- Grips the top edge of a glass sheet, 1 to 3 mm thick, in the clamps of a dip coater. Each clamp has one pad on either side of the glass.
- Datum: the jaw's lower edge; heights count up.
- Jaw: metal, 30 mm wide. A groove 1 mm deep runs across it from 4.0 to 12.2 mm. Below 3.5 mm the jaw slopes away at 30° to lead the glass in.
- The glass is pushed up from below until its edge stops at 13 mm.
- Load: about 270 N squeeze by a finger-tight screw; each clamp carries up to 10 N of glass by friction alone.
- Ethanol and toluene, liquid and vapour.
- 96 a year.

Toluene swells most rubbers, so the pad is fluororubber (FKM). It is cut to length from flat strip, which needs no mould.

The strip is 8 mm high and 1.5 mm thick. Set 1 mm deep in the groove and glued, it stands 0.5 mm proud: enough to keep glass off metal, and too little to roll over as the sheet is pushed in.

Its lower edge is bevelled at 30°, 1 mm high and 0.58 mm deep. The bevel therefore starts just below the jaw's face, and the glass meets no step.

It is 28 mm long, 1 mm short of the jaw at each end. The flat part, 28 × 7 mm, presses with 270/196 = 1.4 MPa. Even at a friction of 0.3, two pads hold 2 × 270 × 0.3 = 160 N against 10 N.

CAD program (build123d, mm):

```python
"""Jaw pad. x runs up, from the pad's mid-height, 8.1 mm above the jaw's lower edge; z runs along the pad."""

import math
from build123d import *

CLAMP_W = 30
PAD_H = 8
PAD_T = 1.5
MOUTH_ANGLE = 30
PAD_BEVEL = 1
MOUTH_SLOPE = math.tan(math.radians(MOUTH_ANGLE))


def rounded(corners):
    """An outline through corners (x, y, radius), counter-clockwise."""
    with BuildSketch() as outline:
        Polygon(*[c[:2] for c in corners], align=None)
        for x, y, r in corners:
            if r:
                fillet(outline.vertices().sort_by_distance((x, y, 0))[0], r)
    return outline.sketch


def about(middle, size):
    return middle - size / 2, middle + size / 2


PAD_L = CLAMP_W - 2


def pad_section():
    """The pad grips on y = 0, and its lower edge is bevelled."""
    low, high = about(0, PAD_H)
    return rounded([(low + PAD_BEVEL, 0, 0), (high, 0, 0), (high, PAD_T, 0), (low, PAD_T, 0), (low, PAD_BEVEL * MOUTH_SLOPE, 0)])


with BuildPart() as pad:
    extrude(pad_section(), amount=PAD_L / 2, both=True)

result = pad.part
```
